- Guides one copper-graphite brush that takes welding current off a slowly turning copper disc.
- Datum: the disc's axis, and the flat aluminium gear case behind the disc. The case can take threads.
- The disc is 130 mm in diameter, 6 to 70 mm above the case.
- Brush: 40 × 40 mm and 50 long when new, moving radially; it may wear by 15 mm.
- Behind it a steel spring, 25 mm in diameter and 45 long as fitted, presses with 100 N.
- Up to 250 A in the brush; none may reach the case.
- The brush must come out away from the case, under a flat lid that shares this piece's fastening.
- Room: 58 mm to either side of the brush's centreline, 226 mm out from the axis.
- Warm, with conductive brush dust.
- 60 a year.

Brush and spring are both live, so the holder itself is the insulator: a block of phenolic laminate, milled from one side. It measures 104 × 76 × 48.2 mm.

The channel is 40.2 mm wide and, with the lid on, 40.2 mm high, which gives the brush 0.2 mm of play each way. It opens toward the disc and toward the lid, so the brush lifts straight out. The block starts 68 mm from the axis and so guides the brush to within 3 mm of the track, also when it is worn.

An 8 mm floor separates the brush from the case. A 12 mm end wall, 160 mm from the axis, takes the spring's 100 N. The channel's corners have a 6 mm radius, so a 12 mm cutter can make them. Four 6.6 mm holes run through the 17.9 mm side walls, so the same M6 screws hold lid and block and leave about 5.6 mm of laminate on either side.

The model, in FreeCAD:

```python
"""Brush holder. The axis lies at the origin; the channel for brush and spring runs out along +x."""

import FreeCAD as App
import Part
from FreeCAD import Vector

CLEARANCE = {3: 3.4, 4: 4.5, 6: 6.6, 8: 9, 10: 11, 12: 13.5, 16: 17.5}


def corners(x, y, centre=(0, 0)):
    return [(centre[0] + i * x, centre[1] + j * y) for i, j in ((1, 1), (-1, 1), (-1, -1), (1, -1))]


def rounded_box(start, end, width, height, radius, z=0):
    """A box along x, centred on y, with rounded upright edges."""
    box = Part.makeBox(end - start, width, height, Vector(start, -width / 2, z))
    return box.makeFillet(radius, [e for e in box.Edges if e.BoundBox.ZLength > height / 2])


DISC_D = 130
BRUSH_L = 50
BRUSH_W = 40
BRUSH_PLAY = 0.2
SPRING_FITTED = 45
SPRING_X = DISC_D / 2 + BRUSH_L
HOLDER_START, HOLDER_END, HOLDER_W, HOLDER_FLOOR, HOLDER_R, CHANNEL_R = DISC_D / 2 + 3, SPRING_X + SPRING_FITTED + 12, 76, 8, 4, 6
HOLDER_X, HOLDER_H = (HOLDER_START + HOLDER_END) / 2, HOLDER_FLOOR + BRUSH_W + BRUSH_PLAY
HOLDER_PATTERN = corners(36, 29, (HOLDER_X, 0))

holder = rounded_box(HOLDER_START, HOLDER_END, HOLDER_W, HOLDER_H, HOLDER_R)
channel = rounded_box(0, SPRING_X + SPRING_FITTED, BRUSH_W + BRUSH_PLAY, HOLDER_H, CHANNEL_R, HOLDER_FLOOR)
screws = [Part.makeCylinder(CLEARANCE[6] / 2, HOLDER_H + 2, Vector(x, y, -1)) for x, y in HOLDER_PATTERN]

result = holder.cut([channel] + screws)
Part.show(result)
```
